This is the last gear of a toy rover's wheel drive, and it also carries the wheel's axle. Distances run outward from the drive housing's middle plane.

- Driver: nylon pinion, 10 teeth, module 0.5, shifted +0.42, 12 mm away, teeth from 25.3 to 28.5. Ratio 3.8:1.
- Housing bores: 4.12 mm from 14.4 to 17.1, and 7.0 mm from 28.9 to the outer face at 31.9.
- An inner wall, which stands only below the axis and is cut out to 4.5 mm across, ends at 22.6; an outer rib begins at 28.9.
- The driver's own wheel, 15.7 mm across, turns on its axis from 23.1 to 25.3.
- The wheel's cross axle, 4.78 mm over 1.8 mm arms, enters from outside to 24.1.

Torque reaches 0.048 N m at up to 259 rpm. The wheel overhangs, centred at 55.5, and a sideways knock sends 140 N inward along the axle. Greased, indoors. 240,000 a year.

The piece is gear, shaft and axle socket in one, so I mould it in acetal, which runs well in greased bores and against the nylon pinion.

The ratio gives 38 teeth, and the 12 mm centres a shift of −0.42. An addendum of 1.15 modules keeps the teeth in mesh through the bearing play. They are 2.7 mm wide, from 25.8, beyond the driver's wheel.

An overhung wheel wants bearings far apart. A 6.8 mm hub runs in the outer bore, and a journal tapering to 3.9 mm reaches in to 14. The shoulder between them stands at 22.8, 0.2 mm off the wall. In a knock the lower half of its ring carries 140 N on about 9.7 mm², or 14 MPa.

The cross socket is 7.8 mm deep. It grips near its mouth and again at its floor, so the axle can't rock; the core for the relief between strips out. The pin gate sits on the journal's end, away from every running face.

The part in CadQuery (millimetres):

```python
"""Output gear."""

import math
import cadquery as cq

PITCH = 8
CROSS_ARM = 1.86
CROSS_FLOOR = 4.7  # across the socket's arms where it is closest: 0.08 under the axle
PLAY = 0.1  # how far out from a multiple of PITCH the axle's end and the socket's floor stand
DRAFT = 0.6
SLOPE = math.tan(math.radians(DRAFT))
PRESSURE_ANGLE = math.radians(20)
MODULE_HALF = 31.9
DRIVE_MODULE = 0.5
OUTPUT_T = 38
SHIFT = 0.42
MID_WALL = (20.7, 22.6)
OUTER_RIB = 28.9
END_FLOAT = 0.2
OUTPUT_Y = 25.8
GEAR_END_Y = OUTER_RIB - END_FLOAT
SOCKET_HUB = 6.8
JOURNAL_D = 3.9
JOURNAL_Y = 14


def polar(radius, angle):
    return radius * math.cos(math.radians(angle)), radius * math.sin(math.radians(angle))


def turned(*corners):
    """A body of revolution about z from its (radius, height) corners."""
    return cq.Workplane("XZ").polyline(corners).close().revolve(360, (0, 0, 0), (0, 1, 0))


def post(diameter, start, end):
    """A round post or core pin, of that diameter at end and drafted wider toward start."""
    return turned((0, start), (diameter / 2 + SLOPE * abs(end - start), start), (diameter / 2, end), (0, end))


def cross_socket(mouth, floor):
    """A cross hole that narrows from its mouth to its grip."""
    half = CROSS_ARM / 2
    more = SLOPE * abs(floor - mouth)
    arm = [(-half - more, mouth), (half + more, mouth), (half, floor), (-half, floor)]
    arms = (
        cq.Workplane("XZ").polyline(arm).close().extrude(CROSS_FLOOR, both=True)
        .union(cq.Workplane("YZ").polyline(arm).close().extrude(CROSS_FLOOR, both=True))
    )
    # the round's seam lies between the arms
    return arms.intersect(post(CROSS_FLOOR, mouth, floor).rotate((0, 0, 0), (0, 0, 1), 45))


def axle_seat(mouth, floor):
    """A cross hole that grips at its floor and on a land at its mouth, so that a shaft can't rock. Its core strips out."""
    land = mouth + math.copysign(1, floor - mouth)
    return cross_socket(mouth, land).union(cross_socket(land, floor))


def toothed(teeth, module, shift=0.0, backlash=0.2, tip=1.0, root=1.25):
    """An involute gear's outline, with its first tooth on +x; backlash, tip and root are in modules."""
    pitch_r = module * teeth / 2
    base_r, tip_r, root_r = pitch_r * math.cos(PRESSURE_ANGLE), pitch_r + module * (tip + shift), pitch_r - module * (root - shift)
    middle_r = 0.6 * base_r + 0.4 * tip_r

    def flank(radius, side, k):
        roll = math.acos(min(base_r / radius, 1))
        half = (math.pi / 2 + 2 * shift * math.tan(PRESSURE_ANGLE) - backlash / 2) / teeth + math.tan(PRESSURE_ANGLE) - PRESSURE_ANGLE - math.tan(roll) + roll
        return polar(radius, k * 360 / teeth + side * math.degrees(half))

    outline = cq.Workplane("XY").moveTo(*flank(root_r, -1, 0))
    for k in range(teeth):
        outline = (
            outline.lineTo(*flank(base_r, -1, k))
            .threePointArc(flank(middle_r, -1, k), flank(tip_r, -1, k))
            .lineTo(*flank(tip_r, 1, k))
            .threePointArc(flank(middle_r, 1, k), flank(base_r, 1, k))
            .lineTo(*flank(root_r, 1, k))
            .lineTo(*flank(root_r, -1, k + 1))
        )
    return outline.close()


def drive_wheel(teeth, start, end, module=DRIVE_MODULE):
    return toothed(teeth, module, -SHIFT, tip=1.15).extrude(end - start).translate((0, 0, start))


def make_output_gear():
    shoulder = MID_WALL[1] + END_FLOAT
    return (
        drive_wheel(OUTPUT_T, OUTPUT_Y, GEAR_END_Y - 0.2)
        .union(post(9, GEAR_END_Y - 0.2, GEAR_END_Y))
        .union(post(SOCKET_HUB - 0.03, GEAR_END_Y, MODULE_HALF))
        .union(post(SOCKET_HUB - 0.1, OUTPUT_Y, shoulder))
        .union(post(JOURNAL_D, shoulder, JOURNAL_Y))
        .cut(axle_seat(MODULE_HALF, 3 * PITCH + PLAY))
    )


result = make_output_gear()
```
